Design the collar that joins a robot's arm to its drive. The arm is an upright thin-walled plastic tube, 76 mm outside, held near its middle.

Origin: the tube's axis at the spindle's height, x outward from the robot. The spindle ends in a flange 28 mm across and 3 mm thick, whose face is at x = -46, with four 3.2 mm holes on a 20 mm circle. The robot's wall, a drum 400 mm across, is at x = -54 where it comes nearest. The tube must be removable, and must go back at the same height and turn. The front should take coloured kit markers on 4.8 mm pins, 16 mm apart. On the left arm a hook is glued onto the outer bar, with a 4.6 mm peg in a hole at the bar's middle.

The arm swings 90 degrees, slowly. A bump of 30 N along x, 149 mm below the spindle, is the worst load. The robot has two arms, and we build one robot.

The collar has to grip a thin tube without denting it, so its bore is round all the way, 76 mm, with one 2 mm slit. An M3 screw through two lugs closes it. A 3.5 mm screw at a corner, into a 2.8 mm pilot, passes into the tube and fixes its height and turn. It is the outer rear corner, at 45 degrees, where a screwdriver comes in from outside and the tube can be taken out while the arm is on the robot. The inner rear corner faces the robot: along the screw's axis there would be only 44 mm to the wall, too little for an ordinary screwdriver. The tube's designer is asked for a 3.6 mm hole at the spindle's height, turned to the same outer rear corner.

Outside it is an eight-sided band, 8 mm thick at the flats and 8 mm high. That is too low for the flange, so a boss 33 mm across stands on the inner side. The flange sits 1.5 mm deep in it, which takes the arm's weight off the screws. The recess is round, so the drive's torque, 0.3 N m at its peak, stays on them: 300 / (4 x 10) = 7.5 N each. The boss ends 6.5 mm from the wall.

The bump gives 30 x 149 = 4,470 N mm. Prying on the flange's edge, it pulls the farthest screws with about 96 N each, plus 8 N if the push is outward.

The front bar is 18 mm high, with two kit holes. PA12 powder printing makes all this in one piece.

CAD program (OpenSCAD, mm):

```openscad
// Arm band.

$fn = 96;
eps = 0.01;

PITCH = 8;
KIT_HOLE = 4.8;
KIT_BORE = 6.4;
KIT_BORE_DEPTH = 0.9;
SCREW_L = 16;
PILOT = 2.8;
PAIR = [-PITCH / 2, PITCH / 2];
FLANGE_D = 28;
FLANGE_PCD = 20;
FLANGE_HOLES = 4;
FLANGE_PILOT = 2.3;
TUBE_D = 76;
BAND_BAR = 8;
BAND_FLAT = 44;
BAND_BLOCK_H = 18;
BAND_SLIT = 2;
BAND_SEAM = 0.6;
BAND_OUT = TUBE_D / 2 + BAND_BAR;
BAND_LUG = 6;
CLAMP_Y = BAND_OUT + 5;
BAND_BOSS_D = 33;  // the boss that the spindle's flange is let into
BAND_SPIGOT = 1.5;
CROSS_SCREW_ANGLE = 45;  // the outer rear corner, where a screwdriver has room
M3_CLEAR = 3.4;
BAND_MID = BAND_OUT - BAND_BAR / 2;
BAND_CORNER = (BAND_OUT + BAND_FLAT / 2) * cos(45);

// A box between the given pairs of coordinates.
module block(x, y, z) {
    translate([x[0], y[0], z[0]])
        cube([x[1] - x[0], y[1] - y[0], z[1] - z[0]]);
}

// A pin hole with the kit's counterbore at both ends.
module kit_hole(depth) {
    translate([0, 0, -eps]) cylinder(d = KIT_HOLE, h = depth + 2 * eps);
    translate([0, 0, -eps]) cylinder(d = KIT_BORE, h = KIT_BORE_DEPTH + eps);
    translate([0, 0, depth - KIT_BORE_DEPTH]) cylinder(d = KIT_BORE, h = KIT_BORE_DEPTH + eps);
}

module octagon(half, flat) {
    f = flat / 2;
    polygon([
        [half, f], [f, half], [-f, half], [-half, f],
        [-half, -f], [-f, -half], [f, -half], [half, -f]
    ]);
}

module rounded_block(x, y, h, r) {
    hull()
        for (cx = [x[0] + r, x[1] - r], cy = [y[0] + r, y[1] - r])
            translate([cx, cy, 0]) cylinder(r = r, h = h, center = true);
}

// A rectangular groove around the outer bar.
module seam() {
    difference() {
        block([BAND_MID - BAND_BAR / 2 - 2 * BAND_SEAM, BAND_OUT + eps],
              [-BAND_SEAM / 2, BAND_SEAM / 2],
              [-BAND_BAR / 2 - eps, BAND_BAR / 2 + eps]);
        block([BAND_MID - BAND_BAR / 2 - BAND_SEAM, BAND_OUT - BAND_SEAM],
              [-BAND_SEAM, BAND_SEAM],
              [-BAND_BAR / 2 + BAND_SEAM, BAND_BAR / 2 - BAND_SEAM]);
    }
}

module band() {
    difference() {
        union() {
            linear_extrude(BAND_BAR, center = true) octagon(BAND_OUT, BAND_FLAT);
            rounded_block([-BAND_FLAT / 2, BAND_FLAT / 2], [-BAND_OUT, -TUBE_D / 2], BAND_BLOCK_H, 3);
            translate([-BAND_OUT - BAND_SPIGOT, 0, 0]) rotate([0, 90, 0])
                cylinder(d = BAND_BOSS_D, h = 2 * BAND_BAR);
            // clamp lugs
            block([-BAND_SLIT / 2 - BAND_LUG, BAND_SLIT / 2 + BAND_LUG],
                  [BAND_OUT - 1, CLAMP_Y + 4.5],
                  [-BAND_BAR / 2, BAND_BAR / 2]);
        }

        translate([-BAND_OUT, 0, 0]) rotate([0, -90, 0])
            cylinder(d = FLANGE_D + 0.3, h = BAND_SPIGOT + eps);

        // the bore is round, so that it grips the thin tube
        cylinder(d = TUBE_D, h = BAND_BOSS_D + 1, center = true, $fn = 192);

        rotate([0, 0, CROSS_SCREW_ANGLE]) translate([BAND_CORNER + eps, 0, 0]) rotate([0, -90, 0])
            cylinder(d = PILOT, h = SCREW_L + eps);

        block([-BAND_SLIT / 2, BAND_SLIT / 2], [0, CLAMP_Y + 5], [-BAND_BAR, BAND_BAR]);
        translate([-10, CLAMP_Y, 0]) rotate([0, 90, 0]) cylinder(d = M3_CLEAR, h = 20);

        for (x = [-PITCH, PITCH])
            translate([x, -BAND_MID, -BAND_BLOCK_H / 2]) kit_hole(BAND_BLOCK_H);

        for (k = [-2:2])
            translate([BAND_MID, k * PITCH, 0])
                cylinder(d = KIT_HOLE, h = BAND_BAR + 2 * eps, center = true);
        for (s = [-1, 1])
            translate([-BAND_MID, s * 2.5 * PITCH, 0])
                cylinder(d = KIT_HOLE, h = BAND_BAR + 2 * eps, center = true);

        // shallow grooves, for looks only: they make the middle of the outer bar look like a separate kit link
        for (y = PAIR)
            translate([0, y, 0]) seam();

        for (a = [45 : 360 / FLANGE_HOLES : 359])
            translate([-BAND_OUT - eps, FLANGE_PCD / 2 * cos(a), FLANGE_PCD / 2 * sin(a)]) rotate([0, 90, 0])
                cylinder(d = FLANGE_PILOT, h = 2 * BAND_BAR + eps);
    }
}

band();
```
